A hand-cranked drill has a gear wheel on its side, and this part is the fixed axle that the wheel turns on.

- It is held for good in a cast-iron post, in a plain 8.0 mm hole that is 13.5 mm deep from the post's flat top face.
- The wheel's hub has a 10.0 mm bore and is 20.5 mm long. It stands on the post's top face.
- A washer, 5.5 mm bore, 18 mm outside and 2 mm thick, keeps the wheel on. An M5 × 10 screw holds the washer. The washer must clamp tight and still leave the hub 0.1 to 0.3 mm of end play.
- Worst load: 100 N pressed toward the wheel on a crank knob 63 mm from the axis.
- Greased once, at assembly. Dry, dusty workshops.
- 30,000 a year.

The washer has to clamp on the stud and not on the hub, so the journal is 20.7 mm long against the hub's 20.5 mm. That leaves 0.2 mm of end play. The journal is 9.95 mm in diameter, 0.05 mm under the bore.

I turn it from free-cutting steel bar. The seat is knurled up to 8.08 mm for the 8.0 mm hole and is 11 mm long, so it stops short of the hole's 13.5 mm. The step up to the journal lands on the post and fixes the height when the stud is pressed in.

If the stud takes the whole tilting load, the seat bends at 100 × 63 = 6,300 N·mm, or 125 MPa on 8 mm, which drawn bar carries easily. The M5 thread is tapped 10 mm deep, and the screw enters by 8 mm. The drilled hole ends more than 7 mm above the step, so the most loaded section is solid. Both ends have 0.5 mm chamfers, to lead into the post and into the hub.

The model, in FreeCAD:

```python
"""Wheel stud."""

from math import radians, tan
import FreeCAD as App
import Part
from FreeCAD import Vector

PLAY = 0.05
CHAMFER = 0.5
KNURL_RISE = 0.08  # seats pressed into the iron are straight-knurled up by this, and drawn plain over their crests
POST_H = 13.5
DRILL_POINT = tan(radians(20))
HUB_TOP = 34
WHEEL_PLAY = 0.2  # under the washer, more than the lengths of hub and stud scatter; the teeth lift the wheel by it
HUB_BORE = 10
SHANK_D = 8
SHANK_LENGTH = 11
CENTRE_SCREW = (5, 0.8, 10, 9.5, 3.7)
CENTRE_THREAD, CENTRE_DEPTH = 10, 12.5
STUD_JOURNAL = HUB_TOP - POST_H + WHEEL_PLAY


def tapped_hole(d, pitch, tapped, drilled):
    """A blind thread, down from z = 0."""
    core = (d - pitch) / 2
    point = core * DRILL_POINT
    thread = Part.makeCylinder(d / 2, tapped, Vector(0, 0, -tapped))
    drill = Part.makeCylinder(core, drilled - tapped, Vector(0, 0, -drilled))
    tip = Part.makeCone(0, core, point, Vector(0, 0, -drilled - point))
    return thread.multiFuse([drill, tip]).removeSplitter()


journal = Part.makeCylinder((HUB_BORE - PLAY) / 2, STUD_JOURNAL)
top_edge = max(journal.Edges, key=lambda e: e.CenterOfMass.z)
journal = journal.makeChamfer(CHAMFER, [top_edge])

shank = Part.makeCylinder((SHANK_D + KNURL_RISE) / 2, SHANK_LENGTH, Vector(0, 0, -SHANK_LENGTH))
bottom_edge = min(shank.Edges, key=lambda e: e.CenterOfMass.z)
shank = shank.makeChamfer(CHAMFER, [bottom_edge])

stud = journal.fuse(shank).cut(
    tapped_hole(*CENTRE_SCREW[:2], CENTRE_THREAD, CENTRE_DEPTH).translated(Vector(0, 0, STUD_JOURNAL))
)

result = stud.removeSplitter()
Part.show(result)
```
